A flat flexible cable, 15 wide and 2.5 thick, has to be held at three places in a linear stage without damage to its cores. One of the places moves with the carriage at up to 3 m/s. Please design the clamp that presses on it, the same piece at all three.

Datum: the cable's centreline. At each place a step, 2.25 above the face that the cable lies on, has two M3 threads 8 apart along the cable and 13 to one side. At two places the step is the floor of a pocket 5.75 deep and 18.2 wide, whose far wall is 21 from the centreline, with R3.2 corners. At the moving place, an opening's wall is 20.5 out on that side. Opposite, the wall of the cable's trough stands 8.5 from the centreline at the fixed places. We need 1,500 a year.

The step already sets the squeeze at 0.25 mm, a tenth of the cable's thickness, so the clamp only has to be flat and stiff. It is a 6061-T6 bar, 18 x 28 x 6, milled and anodised.

It reaches 8 mm past the centreline on the side of the trough's wall, which covers the cable's 7.5 and stays 0.5 clear of the wall. On the other side it ends at 20, 1 mm short of the pocket's wall and 0.5 short of the opening's. At 18 wide it fits the pocket with 0.2 play, so the pocket keeps it square to the cable. Its R3.5 corners clear the pocket's R3.2.

All lower edges are rounded to R1.5, so the cable bends over a radius where it leaves the clamp. Two plain 3.4 mm holes take the screws.

The part in OpenSCAD (millimetres):

```openscad
// Cable clamp. A bar with round edges; the step that it is screwed to sets the squeeze.

$fn = 96;

CLEAR = 3.4;  // ISO 273 medium clearance hole, M3
LEAD = 0.3;  // lead-in chamfer of holes
CABLE_EDGE = 1.5;  // radius of the edges that the flat cable runs over
CLAMP_L = 18;
CLAMP_H = 6;
CLAMP_Y = [-8, 20];
CLAMP_R = 3.5;
CLAMP_SCREW_X = 4;
CLAMP_SCREW_Y = 13;
SIDES = [-1, 1];
eps = 0.01;

// An upright post with a round lower edge.
module post(r, h, edge) {
    rotate_extrude()
        hull() {
            square([r - edge, h]);
            translate([0, edge]) square([r, h - edge]);
            intersection() {
                translate([r - edge, edge]) circle(edge);
                square([r, h]);
            }
        }
}

// A through hole from z = 0 up, with a lead-in at the bottom.
module bored(d, depth, lead = LEAD) {
    translate([0, 0, -eps]) {
        cylinder(d = d, h = depth + 2 * eps);
        cylinder(r1 = d / 2 + lead + eps, r2 = d / 2, h = lead + eps);
    }
}

module clamp() {
    difference() {
        hull()
            for (x = SIDES * (CLAMP_L / 2 - CLAMP_R), y = [CLAMP_Y[0] + CLAMP_R, CLAMP_Y[1] - CLAMP_R])
                translate([x, y, 0]) post(CLAMP_R, CLAMP_H, CABLE_EDGE);
        for (e = SIDES)
            translate([e * CLAMP_SCREW_X, CLAMP_SCREW_Y, 0]) bored(CLEAR, CLAMP_H);
    }
}

clamp();
```
